- The cloth that wipes the glass under a turning ring, and that also grips the glass while the robot steps.
- Datum: the ring's lower face, toward the glass.
- Ring: 140 mm across; its rim ends 5.5 mm above the datum. Behind the rim lies a channel 2.9 mm deep, from 114 to 136 mm across. A collar 114 mm across rises inside it to 6.5 mm.
- Robot's underside: 10.5 mm above the datum, fixed while the pad turns.
- A second pad turns beside it, axis 148 mm away; they must not rub.
- Pressed on by 24 N; air is sucked through the middle; drag up to 0.7 N m.
- Comes off by hand and is machine washed.
- 100,000 a year, besides spares.

Glass wants a soft pile that takes up water and dirt, so the pad is microfibre, 3.5 mm thick. It covers the middle as well, in one piece: the air is drawn through it there, and no inner edge can lift or fray.

A flat round would need hooks or glue to hold it. Instead the cloth is drawn over a form of the ring's shape and trimmed at the back of the rim, and a hem of thin knit, sewn to its edge, turns in behind the rim. The opening at the back is 116 mm, which clears the collar by 1 mm all round and leaves 12 mm of hem over the rim. An elastic sewn under that hem lies in the ring's channel and keeps the cloth gathered.

Over the pile the pad is 147 mm, so two of them pass with 1 mm between. Drawn smooth, the hem ends 6.5 mm above the ring's face, 4 mm short of the robot's underside.

The gathers need that gap, and they rule out a hem in the pile cloth. Laid flat, its edge would be 175 mm across, so 550 mm of edge would have to fit round an opening of 364 mm. The surplus would lie in folds, and a fold of three layers of the 3.5 mm pile is 10.5 mm high, but even from the channel's floor to the underside there are only 7.9 mm: such a hem would rub on the robot. So the 12 mm hem is a strip of thin knit, 1 mm at most, sewn edge to edge to the pile cloth at the back of the rim. A fold of three layers is then 3 mm high and, even on the rim, where there are 5 mm, clears the underside by 2 mm. The strip is cut straight, to the rim's 440 mm; the pile cloth's edge, 474 mm when laid flat, is eased in evenly as it is sewn, so that no fold stands out toward the other pad.

CAD program (CadQuery, mm):

```python
"""Pad. Microfibre cloth, which the elastic in its hem draws over the ring's rim.

z = 0 is the wiping face, on the glass; the brief's datum, the ring's lower face, lies at z = 3.5.
"""

import cadquery as cq

PAD_D, CLOTH, HEM_D, PAD_ROUND = 147, 3.5, 116, 5.5  # 145 and the loose pile
HEM_T = 1  # a strip of thin knit, sewn to the pile cloth at the back of the rim: gathered pile would rub on the robot
RING_D = 140
RING_EDGE = 9

top = RING_EDGE + HEM_T  # the hem is drawn smooth, without its gathers
half = [(0, 0), (PAD_D / 2, 0), (PAD_D / 2, top), (HEM_D / 2, top), (HEM_D / 2, RING_EDGE), (RING_D / 2, RING_EDGE), (RING_D / 2, CLOTH), (0, CLOTH)]
pad = cq.Workplane("XZ").polyline(half).close().revolve(360, (0, 0, 0), (0, 1, 0))


def rounds(r):
    return pad.edges("%CIRCLE").filter(lambda e: abs(e.radius() - r) < 0.01)


pad = rounds(PAD_D / 2).edges("<Z").fillet(PAD_ROUND)
pad = rounds(PAD_D / 2).edges(">Z").fillet(CLOTH - 0.2)  # the pile ends at the seam
pad = rounds(RING_D / 2).fillet(PAD_ROUND - CLOTH)
pad = rounds(HEM_D / 2).edges("<Z").fillet(HEM_T - 0.2)

result = pad
```
